Visible front of an outdoor charger. It sheds rain and sun and hides the screws behind it; the parts beneath are sealed. Datum: wall plane z 0, housing centre. S = frame at (42, -6), turned 12° anticlockwise.

- Tub edge: z 66, 230 x 232.
- Inner lid: z 99; 105 over 76 x 100 at (-50, 28).
- Lid tongues: 16 x 2.5 at the top, x ±75, z 72.5 to 75. Countersunk 3.5 mm screw from below at z 77.
- Socket (S): rim z 116, 56.4 across, flat 21.2 up.
- Flap (S): fills an equilateral triangle, side 102, point down, less 0.6 mm at the sides and 1.8 at the top; corners z 130 upper left, 122 elsewhere. Its point is cut off at y -40.5. Neck 36 wide, round a 3 x 60 pin at y 38.5, z 115.5. A finger must get under the point.
- Hinge bracket (S): 2.9 mm screws at (-25, 49), (14, 49), seat z 107.5.
- Light guide: three 3 mm arms at (-50, 26.5), directions -19°, 110°, 244°, lengths 10, 21, 11.
- IK08; no painting; 40,000 a year.

A 5 J blow in frost asks for polycarbonate. With no painting, a UV-stable grade coloured right through is moulded to its final surface.

The flap's upper left corner is the highest point, and four flat facets fall toward the edges. The wall is 2.5 mm, but 2.1 to 2.2 at the recess's sides. Creases are rounded 1.2 mm outside and 1.25 inside, and the sides have 2.5 degrees of draft.

The flap lies in a recess with its floor at z 115. The socket passes through an opening with about 0.6 mm at its sides and 1.4 below, and its rim stands 1 mm above the floor, so water there doesn't run in. Above the socket the neck's slot takes the floor away; water that drops through it runs down behind the cover, over sealed parts. Below the flap's point the recess runs out as a sloping scoop for a finger.

A slot in the upper edge lets the neck through and keeps the flap centred. Behind it are two bosses for the bracket, and tongues that close its forks over the pin. The roots of bosses, ribs and tongues are drawn sharp, and so are the corners round the recess's floor and the upright ones where its sides meet. In frost a blow can start a crack there, so they need radii of 0.8 mm before the mould is made.

Two slots hang the cover on the lid, so a single sunk screw underneath is enough. Slots and screw hole need slides in the mould.

The model, in build123d:

```python
"""Cover."""

from functools import cache
from math import radians, tan
from build123d import *

WIDTH, HEIGHT, DEPTH = 230, 232, 130
T = 2.5
RIB = 1.6
DRAFT, RIB_DRAFT = 1, 0.5
CORNER_R, ROOT_R = T / 2, 0.8  # inside the creases, and where the recess's walls meet the shell
CLEAR = 3.8
SMALL_PILOT = 2.3
BOSS_D = 6.2
SEAM_Z = 66
FLANGE_Z = 72.5
HOOKS = (-75, 75)
HOOK_W = 16
COVER_SCREW_Z = 77
SUNK_HEAD = 6.8
COVER_DRAFT, CREASE_R, RECESS_Z, BROW = 2.5, 1.2, 115, 2.4
SOCKET_AT, TILT, EDGE_Y = (42, -6), 12, 29.5
FACE = Pos(SOCKET_AT) * Rot(0, 0, TILT)
CORNERS = [Vector(0, -2 * EDGE_Y, z).rotate(Axis.Z, angle) for angle, z in ((-120, DEPTH), (120, 122), (0, 122))]
LEFT, RIGHT, TIP = [(FACE * Pos(corner)).position for corner in CORNERS]
SCOOP, SCOOP_FLARE, SCOOP_RAMP = [(-8.5, -38), (-2, -66), (2, -66), (8.5, -38)], 12, 38  # the recess's tip runs out as a scoop for a finger
SCOOP_Y, SCOOP_Z = -48, 111  # the foot of its ramp
LIGHT_AT = (-50, 26.5)
FACETS = [(LEFT, RIGHT, (113.5, 114.5, 104)), (RIGHT, TIP, (113.5, -114.5, 101)), (TIP, LEFT, (-113.5, -114.5, 98)),
          ((*LIGHT_AT, DEPTH - 1), (-113.5, 114.5, 101), (-113.5, -114.5, 99.5))]
LIGHT_ARMS = [(-19, 10), (110, 21), (244, 11)]  # direction and length, close beside the creases
RIM_Z = 116
WELL_D = 51.8
WELL_FLAT = 18.9
HINGE_Y, HINGE_Z, HINGE_D, HINGE_X, HINGE_L = 38.5, 115.5, 3, -38, 60
NECK_W = 36
SLOT_Z = 120
BRACKET_Z = 107.5
BRACKET_SCREWS = [(-25, 49), (14, 49)]
TOE_L = 17


def disc(d):
    return Face(Wire.make_circle(d / 2))


def outline(points, r=0):
    face = Face(Wire.make_polygon(points))
    return face.fillet_2d(r, face.vertices()) if r else face


def rect(w, h, r=0, x=0, y=0):
    return outline([(x + i * w / 2, y + j * h / 2) for i, j in ((-1, -1), (1, -1), (1, 1), (-1, 1))], r)


def grown(face, by):
    return Face(face.outer_wire().offset_2d(by))


def dee(by=0, d=WELL_D, flat=WELL_FLAT):
    """The Type 2 outline, flat up."""
    return (disc(d + 2 * by) - rect(2 * d, d, y=flat + by + d / 2)).face()


def prism(face, z0, z1, angle=DRAFT):
    """A drafted extrusion: true to size at z0, narrower toward z1."""
    base = Plane((0, 0, z0), z_dir=(0, 0, z1 - z0))
    solid = Solid.extrude(Pos(0, 0, z0) * face, (0, 0, z1 - z0))
    return solid.draft([f for f in solid.faces() if abs(f.normal_at().Z) < 0.5], base, angle) if angle else solid


def pocket(face, z0, z1, angle=DRAFT):
    add(prism(face, z0, z1, angle), mode=Mode.SUBTRACT)


def blend(solid, r=CORNER_R):
    """Adds a wall or boss that is sunk into the piece, and rounds the inside corners where they meet."""
    add(solid)
    fillet(edges(Select.NEW), r)


def rod(d, start, way, length=60):
    """A cross hole, or the side core that forms it."""
    return Solid.make_cylinder(d / 2, length, Plane(start, z_dir=way))


def facet(a, b, c):
    normal = (Vector(b) - Vector(a)).cross(Vector(c) - Vector(a))
    return Plane(a, z_dir=normal if normal.Z > 0 else -normal)


@cache
def crystal(inset):
    """The cover's solid form, or what lies so far under its skin."""
    solid = prism(rect(WIDTH - 2 * inset, HEIGHT - 2 * inset), SEAM_Z, DEPTH + 20, COVER_DRAFT)
    for corners in FACETS:
        solid = solid.split(facet(*corners).offset(-inset), Keep.BOTTOM)
    return solid


def cover_edge(z):
    """Half the cover's height, so far from the wall."""
    return HEIGHT / 2 - (z - SEAM_Z) * tan(radians(COVER_DRAFT))


def star(by=0):
    points = []
    for (angle, length), (following, _) in zip(LIGHT_ARMS, LIGHT_ARMS[1:] + LIGHT_ARMS[:1]):
        points += [Vector(length, side).rotate(Axis.Z, angle) for side in (-1, 1)]
        points.append(Vector(2.2, 0).rotate(Axis.Z, angle + (following - angle) % 360 / 2))
    return Face(Wire.make_polygon([p + LIGHT_AT for p in points]).offset_2d(0.5 + by, Kind.INTERSECTION))


def triangle(taller=0):
    left, right, tip = (Vector(p.X, p.Y) for p in CORNERS)
    return outline([tip + (p - tip) * (1 + taller / (3 * EDGE_Y)) for p in (left, tip, right)])


def along_edge(gap, lean):
    """A plane along the triangle's top edge and so far inside it, facing its tip."""
    return Plane(CORNERS[0] - (0, gap), z_dir=(CORNERS[1] - CORNERS[0]).cross(Vector(0, lean, 1)))


TRIANGLE = triangle()
RAMP = Plane(Pos(0, SCOOP_Y, SCOOP_Z) * Rot(-SCOOP_RAMP, 0, 0))
COVER_SEAT = Pos(0, 0.2 - cover_edge(COVER_SCREW_Z), COVER_SCREW_Z) * Rot(90, 0, 0)
COVER_HOLE = COVER_SEAT * (rod(CLEAR, (0, 0, -T - 0.3), (0, 0, 1)) + rod(SUNK_HEAD, (0, 0, 0), (0, 0, 1))
                           + Solid.make_cone(SUNK_HEAD / 2, 1.5, SUNK_HEAD / 2 - 1.5, -Plane.XY))


def neck_slot():
    """It also keeps the flap in the middle of its recess."""
    return FACE * prism(rect(NECK_W + 1.3, 16, y=EDGE_Y - 3), RECESS_Z - T, SLOT_Z, 3)


def scoop(by=0):
    """The room for a finger under the flap's tip, or what lies so far round it."""
    return FACE * prism(grown(outline(SCOOP, 1), by + 0.5), SCOOP_Z - by, DEPTH, -SCOOP_FLARE).split(RAMP.offset(-by))


def light_window():
    return prism(star(0.15), RIM_Z, DEPTH + 1)


def hook_slot(x):
    return prism(rect(HOOK_W + 0.6, 40, 0, x, HEIGHT / 2 + 16), FLANGE_Z - 0.2, FLANGE_Z + T + 0.4, 0)


with BuildPart() as cover:
    add(crystal(0))
    fillet(cover.edges().filter_by_position(Axis.Z, SEAM_Z + 1, 2 * DEPTH), CREASE_R)
    add(crystal(T).fillet(CORNER_R, crystal(T).edges().filter_by_position(Axis.Z, SEAM_Z + 1, 2 * DEPTH)), mode=Mode.SUBTRACT)
    blend((FACE * prism(grown(TRIANGLE, T), DEPTH + 20, RECESS_Z - T, RIB_DRAFT).split(RAMP.offset(-T)) + scoop(T)) & crystal(1), ROOT_R)
    for x in (HINGE_X + 2, HINGE_X + HINGE_L - 1.5):  # tongues close the bracket's forks over the pin
        add(FACE * prism(rect(3, 2, 0, x, HINGE_Y), HINGE_Z + HINGE_D / 2 + 0.05, DEPTH, -DRAFT) & crystal(1))
    for place in BRACKET_SCREWS:
        for face in (disc(BOSS_D), rect(RIB, TOE_L, y=TOE_L / 2)):  # the rib takes the bracket's toe
            add(FACE * prism(Pos(place) * face, BRACKET_Z, DEPTH, -RIB_DRAFT) & crystal(1))
        add(FACE * prism(Pos(place) * disc(SMALL_PILOT), BRACKET_Z, DEPTH, RIB_DRAFT) & crystal(T), mode=Mode.SUBTRACT)
    with Locations(FACE):
        recess, brow = (prism(triangle(taller), RECESS_Z, DEPTH + 20, -DRAFT).split(RAMP) for taller in (0, 2 * BROW))
        add(recess, mode=Mode.SUBTRACT)
        add(brow.split(along_edge(-BROW, 1)), mode=Mode.SUBTRACT)
        with Locations((0, -0.2), (0, -0.7)):  # room to swing down over the socket
            pocket(dee(T + 0.5), RECESS_Z - T, RECESS_Z, 0)
    add([scoop(), neck_slot(), light_window(), COVER_HOLE, *map(hook_slot, HOOKS)], mode=Mode.SUBTRACT)

result = cover.part
```
